A concrete vibrator's motor hangs in a cage of 22 mm steel tube, held by four two-part blocks. You design the outer half; the inner half is settled.

Take the tube's axis as datum, with x along the block toward its bolt and height measured away from the motor.

- Inner half: x from -18 to 51 mm, 40 mm wide, up to 0.2 mm short of the plane of the tube's axis. Behind the tube it has a hollow 34.4 mm wide, ending at x = 48.2, with ribs in it that rise to -3 mm.
- A 4.5 mm hole runs through tube and inner half at x = 0. An M4 nut is held there, its face at -13 mm.
- An M8 bolt at x = 37 has a 13 mm head on a 16 mm washer. The washer's underside is at -0.5 mm, on a 12 mm steel spacer.

One block may have to hold 250 N pulling the tube outward. The lower rear cap also rests on the ground, in wet grit. Yearly need: 32,000.

The cap has to grip the tube, stay in line with the inner half and leave the M8 bolt within reach.

It is moulded in PA6-GF30, hollow over the tube behind side walls of 2.8 mm. The tube seat is 21.94 mm and the cap stops 0.2 mm short of the centre plane, so an M4 screw draws it onto the tube before the rims of the halves can meet. The screw head sits in a recess at 13 mm, on a boss that bears on the tube. A pull of 250 N under a 7.6 mm head with a 4.5 mm hole is about 8.5 MPa.

A tongue 34 mm wide drops into the inner half's hollow with 0.2 mm of play a side. It has a 12.3 mm hole for the spacer, and the M8 washer traps its 2.5 mm floor, whose underside just reaches the ribs at -3 mm. That misses the need for a sure grip: a tongue moulded 0.1 mm too deep lands on the ribs before the cap is home on the tube, and takes up pull of the M4 screw that should grip it. The underside must rise to -2.6 mm, which leaves 0.4 mm over the ribs, as between the rims, and a floor of 2.1 mm under the washer.

Above the bolt the cap is an open trough 31 mm wide, so a socket reaches the head. The top slopes down from 17 mm toward the bolt's end.

The part in FreeCAD (millimetres):

```python
"""Block cap."""

from math import radians, tan

import FreeCAD as App
import Part
from FreeCAD import Vector

TUBE_D = 22
BLOCK_W, BLOCK_FRONT, BLOCK_REAR, BLOCK_WALL = 40, -18, 51, 2.8  # from the tube's axis
CAP_H, CAP_KNEE, BASE_H = 17, 5, 17
CAP_SLOPE = [(CAP_KNEE, CAP_H), (BLOCK_REAR + 1, 9), (BLOCK_REAR + 1, CAP_H + 1)]
SPLIT = 0.2  # each half stops short of the split, so that its screw draws it onto the tube
SCREW_SEAT = 13
SCREW_HOLE = 4.5
TONGUE, WASHER_SEAT, POCKET_X, BOLT_X = -3, -0.5, 13, 37
SPACER = (9.5, 12, BASE_H + WASHER_SEAT)  # steel from washer to seat takes the M8 bolt's 10 N m off the nylon


def solid_of(profile, axis=Vector(0, 0, 1)):
    """A round body about the axis through (diameter, distance along it) points, closed to the axis at both ends."""
    points = [(0, profile[0][1]), *[(d / 2, y) for d, y in profile], (0, profile[-1][1])]
    points = [Vector(r, 0, 0) + axis * y for r, y in points]
    return Part.Face(Part.makePolygon(points + points[:1])).revolve(Vector(0, 0, 0), axis, 360)


def post(d, z0, z1, draft=0):
    """A boss or hole, d across at z0, that narrows toward z1 by its draft."""
    return solid_of([(d, z0), (d - 2 * abs(z1 - z0) * tan(radians(draft)), z1)])


def rectangle(w, h, z, r=0):
    """A centred wire, w by h at height z, with corners r."""
    x, y = w / 2 - r, h / 2 - r
    corners = [Vector(x, y, z), Vector(-x, y, z), Vector(-x, -y, z), Vector(x, -y, z)]
    if not r:
        return Part.makePolygon(corners + corners[:1])
    arcs = [Part.makeCircle(r, c, Vector(0, 0, 1), 90 * i, 90 * i + 90) for i, c in enumerate(corners)]
    edges = []
    for arc, following in zip(arcs, arcs[1:] + arcs[:1]):
        edges += [arc, Part.makeLine(arc.Vertexes[-1].Point, following.Vertexes[0].Point)]
    return Part.Wire(edges)


def pad(w, h, z0, z1, draft=0, r=0):
    """A block or pocket, w by h at z0 with corners r, that narrows toward z1 by its draft."""
    less = 2 * abs(z1 - z0) * tan(radians(draft))
    return Part.makeLoft([rectangle(w, h, z0, r), rectangle(w - less, h - less, z1, r)], True, True)


def block_half(slope):
    """The upper half of a block from the split outward; slope is the wedge cut off its back."""
    points = [Vector(x, -BLOCK_W, z) for x, z in slope]
    wedge = Part.Face(Part.makePolygon(points + points[:1])).extrude(Vector(0, 2 * BLOCK_W, 0))
    half = pad(BLOCK_REAR - BLOCK_FRONT, BLOCK_W, SPLIT, CAP_H, 1)
    half = half.translated(Vector((BLOCK_FRONT + BLOCK_REAR) / 2, 0, 0)).cut(wedge)
    edges = [
        e for e in half.Edges
        if e.CenterOfMass.z > 1 and abs(e.CenterOfMass.x - slope[0][0]) >= 1  # all but the knee
    ]
    return half.makeFillet(4, edges)


def tube_seat():
    d, end = TUBE_D - 0.06, BLOCK_W / 2
    return solid_of([(d + 3, -end), (d, 1.5 - end), (d, end - 1.5), (d + 3, end)], Vector(0, 1, 0))


inner = BLOCK_W - 2 * BLOCK_WALL
pocket = pad(POCKET_X - BLOCK_FRONT - 2 * BLOCK_WALL, inner, 0, CAP_H - 3.5, 1, 1.5)
tongue = pad(BLOCK_REAR - BLOCK_WALL - POCKET_X - 0.4, inner - 0.4, 1, TONGUE, 1, 1.5)

result = (
    block_half(CAP_SLOPE)
    .cut(pocket.translated(Vector((BLOCK_FRONT + POCKET_X) / 2, 0, 0)))
    .fuse(post(13, CAP_H - 2, 5, 1))
    .fuse(tongue.translated(Vector((POCKET_X + BLOCK_REAR - BLOCK_WALL) / 2, 0, 0)))  # tongue in the base
    .cut(pad(50, 31, 1.5, CAP_H + 1, -1, 1).translated(Vector(POCKET_X + 25, 0, 0)))
    .cut(post(18, WASHER_SEAT, 2, -2).translated(Vector(BOLT_X, 0, 0)))
    .cut(post(SPACER[1] + 0.3, TONGUE, 2).translated(Vector(BOLT_X, 0, 0)))
    .cut(post(8, SCREW_SEAT, CAP_H, -1))
    .cut(post(SCREW_HOLE, 0, CAP_H))
    .cut(tube_seat())
)
Part.show(result)
```
